- Joins the front left leg of a 70 kg spraying drone to its frame; 2,000 a year.
- Datum: the point on the centreline of a frame rail's flat underside where the leg's axis passes 1.5 mm inboard.
- Rail: hollow aluminium, 30 mm wide, with a 6 mm lower wall. It ends 77 mm ahead of the datum and stands 12° nose-up.
- Leg: aluminium tube 22 × 2 mm. From the rail's normal it leans 20.7° forward and 7° outward. Its upper end lies 23 mm down the axis.
- Worst load: a rough landing pushes up with 800 N on a foot 139 mm ahead of the datum and 63 mm outboard, measured level. No brace helps this leg.
- A straight driver must reach every fastener in the rail from below with the leg in place.
- Outdoors, with mud, fertiliser and wash-down.

With no brace, the socket alone must turn the leg's bending into the rail. The tube enters 42 mm deep. At the mouth the foot is 118 mm away sideways, so the moment is 800 N × 0.118 m = 94 N m.

Die-cast A380 suits the skewed angles, which would be slow to mill. The bore tapers open by 0.55° so that its core draws along the leg. The alloy holds copper and corrodes in fertiliser, so the casting is painted.

- An 8 mm flange, 29 mm wide, lies under the rail. Two ribs run from the sleeve out along it, both ahead of and behind the leg.
- Three M6 screws hold it, one ahead and two behind. The front one sits 3 mm inboard; on the centreline, the driver would touch the leg.
- An M4 bolt crosses the tube sideways, away from the larger fore-and-aft bending.
- Rib roots have R 0.8, and an 8 mm core lightens the thick corner between the ribs.

The lip at the mouth is the weak spot: I estimate 150 MPa against 160 MPa yield, so it needs a load test.

CAD program (build123d, mm):

```python
"""Leg socket front left.

The origin is the centre of the leg's upper end: z runs down the leg, x forward and y inboard.
The brief's datum on the rail's underside lies at about (0, -1.5, -23.3).
"""

import functools
import math
from build123d import *

FRAME_HEIGHT = 510
FRAME_PITCH = 12
RAIL_HIGH = 65
RAIL_WIDE = 30
RAIL_INSIDE = 135
RAIL_Y = RAIL_INSIDE + RAIL_WIDE / 2
DRAFT = 1
RIB_NOOK = 0.8
FRAME = Pos(0, 0, FRAME_HEIGHT) * Rot(0, FRAME_PITCH, 0)
Y = Vector(0, 1, 0)
Z = Vector(0, 0, 1)
CUT = Mode.SUBTRACT


def tan(angle):
    return math.tan(math.radians(angle))


def outline(points, radius=0):
    """A polygon whose corners are rounded by their third number, or else by radius."""
    if sum(a[0] * b[1] - b[0] * a[1] for a, b in zip(points, [*points[1:], points[0]])) < 0:
        points = points[::-1]
    bends = []
    for before, p, after in zip([points[-1], *points], points, [*points[1:], points[0]]):
        at, r = Vector(p[:2]), p[2] if len(p) > 2 else radius
        back, on = (Vector(before[:2]) - at).normalized(), (Vector(after[:2]) - at).normalized()
        half = math.radians(back.get_angle(on)) / 2
        bends.append((at + back * (r / math.tan(half)), at + (back + on).normalized() * (r / math.sin(half) - r), at + on * (r / math.tan(half))) if r else (at, at, at))
    edges = []
    for (start, middle, end), (following, _, _) in zip(bends, [*bends[1:], bends[0]]):
        if (end - start).length > 1e-6:
            edges.append(Edge.make_three_point_arc(start, middle, end))
        if (following - end).length > 1e-6:
            edges.append(Edge.make_line(end, following))
    return Face(Wire(edges))


def oblong(x0, x1, y0, y1, radius=0):
    return outline([(x0, y0), (x1, y0), (x1, y1), (x0, y1)], radius)


def prism(face, start, end, draft=0, plane=Plane.XY):
    """A sketch extruded from one level of a plane to another; with draft it narrows as it goes."""
    solid = extrude(face, abs(end - start), dir=Z, taper=draft, mode=Mode.PRIVATE).solid()
    return plane.offset(start).location * (solid if end > start else solid.mirror(Plane.XY))


def pad(face, start, end, draft=0, plane=Plane.XY, mode=Mode.ADD):
    add(prism(face, start, end, draft, plane), mode=mode)


def post(at, along, d, length, draft=0, mode=Mode.ADD):
    """A round boss, pin or hole that starts at a point with diameter d."""
    plane = Plane(at, z_dir=along)
    add(Solid.make_cone(d / 2, d / 2 - length * tan(draft), length, plane) if draft else Solid.make_cylinder(d / 2, length, plane), mode=mode)


def bore(at, along, d, length, draft=0):
    post(at, along, d, length, draft, CUT)


def turned(profile, mode=Mode.ADD, at=Location()):
    """Revolves a profile of (radius, z) about z."""
    revolve(at * (Plane.XZ * outline(profile)), Axis.Z.located(at), mode=mode)


def nooks(solid, *levels):
    """The sharp inside corners; with levels, those that lie flat at one of these heights."""
    normals = {}
    for face in solid.faces():
        for edge in filter(lambda edge: edge.length > 0.01, face.edges()):
            if not levels or any(all(abs((edge @ t).Z - z) < 0.01 for t in (0, 0.4, 1)) for z in levels):
                normals.setdefault(edge, []).append(face.normal_at(edge @ 0.5))
    return [edge for edge, ways in normals.items() if ways[0].get_angle(ways[-1]) > 45 and ways[0].cross(ways[-1]).dot(edge % 0.5) < 0]


CLEARANCE = {3: 3.4, 4: 4.5, 5: 5.5, 6: 6.6, 8: 9}


def plain(at, along, d, depth, **more):
    """A drilled hole."""
    return dict(at=Vector(at), along=Vector(along).normalized(), d=d, depth=depth, **more)


def drill(holes):
    tools = []
    for hole in holes:
        sizes = [(hole.get("ream", hole["d"]), hole["depth"]), *([(hole["tap"], hole["tap_depth"])] if "tap" in hole else [])]
        tools += [Solid.make_cylinder(d / 2, depth + 2, Plane(hole["at"] - hole["along"] * 2, z_dir=hole["along"])) for d, depth in sizes]
        if wide := hole.get("countersink"):
            tools.append(Solid.make_cone(wide / 2 + 0.5, 0, wide / 2 + 0.5, Plane(hole["at"] - hole["along"] * 0.5, z_dir=hole["along"])))
    add(tools, mode=CUT)


def spot(frame, x=0, y=0, z=0):
    """Where a point of a frame lies."""
    return (frame * Pos(x, y, z)).position


def heading(frame, way):
    return spot(frame, *way) - spot(frame)


LEG_SCREWS, LEG_SCREW_D = {-1: (-44, 21, 39), 1: (30, 48)}, {-1: 6, 1: 5}  # from the leg toward the frame's middle
SKID_D = 22
SKID_SPLAY, SKID_INSET = 7, 1.5
SKID_Z = 15
SKID_CORNERS = [(-214, 500), (-446, 138), (-400, SKID_Z), (-304, SKID_Z), (-171, 100), (136, 100), (282, SKID_Z), (366, SKID_Z), (398, 96), (226, 412)]
LEG_DEEP, LEG_BOLT, LEG_BOX = 42, 24, 30
LEG_FLANGE, LEG_RIB, LEG_RIB_TOP = 8, 3.5, 19
LEG_CORE_X, LEG_CORE_D, LEG_CORE_DEEP = 19, 8, {-1: 12, 1: 28}  # it cores the thick corner between the ribs
LEG_SCREW_IN = 3  # the screw ahead of a front leg stands so far inward, so that a straight driver passes the leg


def skid_point(x, z, side):
    """A point of the skid's plane, which holds the rail's direction and leans outward."""
    drop = -spot(FRAME.inverse(), x, 0, z).Z - RAIL_HIGH / 2
    return Vector(x, side * (RAIL_Y - SKID_INSET + drop * tan(SKID_SPLAY)), z)


def skid_frame(side):
    a, b, c = (skid_point(x, z, side) for x, z in ((0, SKID_Z), (100, SKID_Z), (0, 100)))
    return Plane(a, x_dir=b - a, z_dir=(b - a).cross(c - a)).location


def leg_frame(end, side, z=None):
    """On a leg at its top or at a height: z down the leg, y square to the skid's plane."""
    top, knee = (skid_point(*p, side) for p in (SKID_CORNERS[:2] if end < 0 else SKID_CORNERS[:-3:-1]))
    down = (knee - top).normalized()
    across = -heading(skid_frame(side), Z)
    return Plane(top if z is None else top + down * ((z - top.Z) / down.Z), x_dir=across.cross(down), z_dir=down).location


def leg_seat(end, side):
    """Where the leg's line meets the rail's underside."""
    leg = FRAME.inverse() * leg_frame(end, side)
    top, down = spot(leg), heading(leg, Z)
    return FRAME * Pos((top - down * ((top.Z + RAIL_HIGH / 2) / down.Z)).X, side * RAIL_Y, -RAIL_HIGH / 2)


def leg_screw_spots(end, side):
    return [spot(leg_seat(end, side), -end * u, -side * LEG_SCREW_IN if u < 0 else 0) for u in LEG_SCREWS[end]]


def leg_socket_casting(end):
    """Two ribs carry the leg's moment out to the screws: on both sides of a front leg, and ahead of a rear one."""
    seat = leg_frame(end, -1).inverse() * leg_seat(end, -1)
    first, last = min(LEG_SCREWS[end][0] - 10, -25), LEG_SCREWS[end][-1] + 10
    wide = 14.5 if end < 0 else 12.5
    rim = [Vector(spot(seat, -end * u).X, *tuple(spot(seat, -end * u, y))[1:]) for u, y in ((first, -max(wide, 14)), (last, -wide), (last, wide), (first, max(wide, 14)))]
    foot, under = prism(outline([(p.X, p.Y) for p in rim], 5), min(p.Z for p in rim) - 2, 60, 0.6), Plane(seat).offset(-LEG_FLANGE)
    heel, toe = (spot(seat, -end * u, 0, -LEG_FLANGE - 2) for u in (first - 4, last + 6))
    start = [(heel.X, -70), (heel.X, heel.Z), (LEG_BOX / 2, LEG_RIB_TOP), (-LEG_BOX / 2, LEG_RIB_TOP)] if end < 0 else [(0, -70), (0, LEG_RIB_TOP)]
    with BuildPart() as socket:
        add(foot)
        pad(outline([*start, (toe.X, toe.Z), (toe.X, -70)]), -30, 30, plane=Plane.XZ, mode=Mode.INTERSECT)
        with BuildPart(mode=CUT):
            pad(oblong(-60, 60, LEG_RIB - wide - SKID_INSET / 2, wide - LEG_RIB - SKID_INSET / 2), LEG_RIB_TOP + 1, -70, DRAFT)
            split(bisect_by=under, keep=Keep.BOTTOM)
        if end > 0:
            add(foot.split(under))
        pad(oblong(-LEG_BOX / 2, LEG_BOX / 2, -LEG_BOX / 2, LEG_BOX / 2, 11), -42, LEG_DEEP, 0.6)
        split(bisect_by=Plane(seat), keep=Keep.BOTTOM)
        fillet([edge for edge in nooks(socket.part) if edge.length > 18], RIB_NOOK)  # the ribs' roots, on the flange and on the sleeve
        bore((LEG_CORE_X, -SKID_INSET / 2, 0), -Z, LEG_CORE_D, LEG_CORE_DEEP[end], DRAFT)
        turned([(0, -1), (SKID_D / 2 + 0.05, -1), (SKID_D / 2 + 0.05 + LEG_DEEP * tan(0.55), LEG_DEEP - 1), (SKID_D / 2 + 1.2, LEG_DEEP), (0, LEG_DEEP)], CUT)
        bore((0, 0, -1), -Z, SKID_D - 2, 42, 0.6)
    return socket.part


def leg_socket_holes(end):
    own = leg_frame(end, -1).inverse()
    up = heading(own * FRAME, Z)
    return [*(plain(spot(own, *p), -up, CLEARANCE[LEG_SCREW_D[end]], LEG_FLANGE + 1) for p in leg_screw_spots(end, -1)), plain((0, -LEG_BOX / 2, LEG_BOLT), Y, CLEARANCE[4], LEG_BOX + 1)]


@functools.cache
def make_leg_socket(end):
    """The left one, at the front (-1) or the rear (1)."""
    with BuildPart() as socket:
        add(leg_socket_casting(end))
        drill(leg_socket_holes(end))
    return socket.part


result = make_leg_socket(-1)
```
